- One of two supports that hold a pump motor up against ribs in the shell of a pool robot.
- Datum: motor axis; y up.
- The motor's housing is a cylinder of 69 mm diameter here. With its propellers it weighs about 1.6 kg; allow three times that for knocks, shared by the two.
- The shell offers two bosses facing down, at 43 either side of the axis and 19 above it, for 4.2 x 16 screws with 8 mm heads.
- The motor reverses often and must not work loose.
- A finger guard limits the room to 48.5 below the axis and 49 to each side.
- Under water, chlorinated.
- Make 40,000 a year.

Reversals would shake a loose motor, so the strap must pull and not just carry. It is a U of 34.5 mm inner radius, 3 mm thick and 14 mm wide at the top. Its ears end 18.7 mm above the axis, 0.3 mm short of the bosses.

The screws close that gap and draw the U tight. Over the 75 mm from the bottom to an ear, 0.3 mm is a stretch of 0.4% at most. Glass-filled PP takes that and creeps less than plain PP. The load itself is small: three times 1.6 kg over two straps is 24 N each.

The ears are 3 mm thick and reach 48.4 mm from the axis, just inside the guard. They have 4.6 mm holes for the screws. The legs open by 3° and the ends taper, so the moulding leaves a plain two-part tool without slides.

The model, in CadQuery:

```python
"""Motor clamp."""

import math
import cadquery as cq

SIGNS = (1, -1)
DRAFT = 0.6
BIG_CLEAR = 4.6
CAN_R = 34.5
CLAMP_W = 14
CLAMP_Y = 43
CLAMP_Z = 19
CLAMP_DRAW = 0.3
EAR_Z = CLAMP_Z - CLAMP_DRAW  # a clamp's ears stand short of their bosses, so that its screws draw it tight on the can


def sin(angle):
    return math.sin(math.radians(angle))


def cos(angle):
    return math.cos(math.radians(angle))


def tan(angle):
    return math.tan(math.radians(angle))


def trough(radius, top):
    """A U about the shaft, whose legs open by their draft."""
    lean = 3
    x, y = radius * cos(lean), -radius * sin(lean)
    return (
        cq.Workplane("XY")
        .moveTo(-x, y)
        .threePointArc((0, -radius), (x, y))
        .lineTo(x + (top - y) * tan(lean), top)
        .lineTo(-x - (top - y) * tan(lean), top)
        .close()
    )


def narrowing(length, top):
    """A wedge of that length at the top, for the draft of a trough's ends."""
    return cq.Workplane("XZ", origin=(0, top, 0)).rect(200, length).extrude(100, taper=DRAFT)


ears = (
    cq.Workplane("XY")
    .polyline([(-CLAMP_Y - 5.3, EAR_Z - 3), (CLAMP_Y + 5.3, EAR_Z - 3), (CLAMP_Y + 5.4, EAR_Z), (-CLAMP_Y - 5.4, EAR_Z)])
    .close()
    .extrude(CLAMP_W, both=True)
)
screws = (
    cq.Workplane("XZ", origin=(0, EAR_Z + 1, 0))
    .pushPoints([(s * CLAMP_Y, 0) for s in SIGNS])
    .circle(BIG_CLEAR / 2)
    .extrude(5)
)

result = (
    trough(CAN_R + 3, EAR_Z)
    .extrude(CLAMP_W, both=True)
    .union(ears)
    .cut(trough(CAN_R, EAR_Z + 1).extrude(CLAMP_W, both=True))
    .intersect(narrowing(CLAMP_W, EAR_Z))
    .cut(screws)
)
```
